The lower arm of an indicator stand connects the shoulder to the elbow and has a locking rod running inside it.

Heights are from the shoulder ball's centre. At 25 mm the arm meets the shoulder's swivel, and at 121.5 mm the elbow's head. Both have a male M10 × 1 thread, 12.5 mm long, that enters the arm, and both guide the 6 mm rod on the arm's axis. The swivel's cap is 19.8 mm across where it meets the arm; the elbow's head is 16 mm.

When the stand is locked, the rod is pressed with 2.4 kN, and the arm takes the same force in tension. A knock at the indicator bends it with up to 6.5 N·m at the shoulder and about half as much at the elbow. Any bending shows on the dial, so stiffness counts. The arm is handled all day with oily hands. We need 4,000 a year.

Stiffness decides the outside, so the arm is nearly as thick as its neighbours: 19 mm at the shoulder, where the bending is greatest, tapering to 15.8 mm at the elbow. Neither end stands out past the piece it meets.

The rod needs a clear way through. A 9 mm hole, which is also the M10 × 1 tapping size, leaves it free, since the swivel and the head guide it. Over 96.5 mm that hole is nearly 11 diameters deep, so it is drilled from both ends, about 5 diameters each.

Each thread is 15 mm deep for a 12.5 mm spigot, so the shoulders seat first. The weakest section, at the elbow's thread, has 117 mm²; 2.4 kN gives 20 MPa there, and a knock's bending, about 3.25 N·m, adds 10 MPa, so 30 MPa in all. Free-cutting steel 11SMnPb30 is therefore strong enough, as stiff as any steel and quick to turn. Black paint protects it.

The part in CadQuery (millimetres):

```python
"""Lower arm."""

import cadquery as cq

LOWER = dict(length=133, arm_d=19, top=25)
ARM_THREAD = 10
PITCH = 1
ARM_TAP = 15
ARM_TOP_D = 15.8
HEAD_SEAT = 11.5

top = LOWER["length"] - HEAD_SEAT
result = (
    cq.Workplane("XZ")
    .polyline([
        (0, LOWER["top"]),
        (LOWER["arm_d"] / 2, LOWER["top"]),
        (ARM_TOP_D / 2, top),
        (0, top),
    ])
    .close()
    .revolve(360, (0, 0, 0), (0, 1, 0))
    .faces(">Z").workplane().hole(ARM_THREAD - PITCH)
    .faces("<Z").workplane().hole(ARM_THREAD, ARM_TAP)
    .faces(">Z").workplane().hole(ARM_THREAD, ARM_TAP)
)
```
